Each sliding arm of a car jack is an inverted steel channel, 308 mm wide outside with 8 mm sheet and bends of 23 mm outside radius, and its open outer end needs closing and stiffening. Two lifting pads stand on its top 58 mm either side of the middle and 59 mm from that end, and together press with 9.8 kN. Measured down from the top face, the side walls end at 68 mm and 5 mm thick lips beneath them at 73 mm; nothing may stand above the top face, and 1,200 pieces are needed a year.

The pads try to bend the channel's top down between its walls. A plate set on edge across the end resists that far better than the 8 mm sheet alone.

I laser it from 5 mm S235, 308 mm wide and 73 mm high, so that it meets the top, both walls and the lips and can be welded to all of them. If it carried both pads by itself, with each 4.9 kN acting 92 mm from a wall, it would see about 100 MPa.

The top edge is flush with the channel. The lower corners have a 5 mm radius, meant to take the sharpness off the end that people pull. At the top that is too little: the channel's bends turn at 23 mm, so corners of 5 mm would stand up to 7.5 mm out past them, as thin ears that can catch a hand. The two upper corners therefore have a 23 mm radius too, and follow the bends.

The model, in OpenSCAD:

```openscad
// Extension cap. z = 0 is the underside of the channel's top sheet, 8 mm below its top face.

$fn = 96;

HEAD_H = 58;
SLIDER_W = 308;
SLIDER_T = 8;
SLIDER_GAP = 2;
LIP_T = 5;
BEND_R = 23; // outside the channel's bends

height = HEAD_H + SLIDER_GAP + LIP_T + SLIDER_T;

module profile() {
    hull()
        for (side = [-1, 1]) {
            // no ears past the bends
            translate([side * (SLIDER_W / 2 - BEND_R), SLIDER_T - BEND_R])
                circle(r = BEND_R);
            translate([side * (SLIDER_W / 2 - LIP_T), SLIDER_T - height + LIP_T])
                circle(r = LIP_T);
        }
}

rotate([90, 0, 0])
    linear_extrude(height = LIP_T, center = true)
        profile();
```
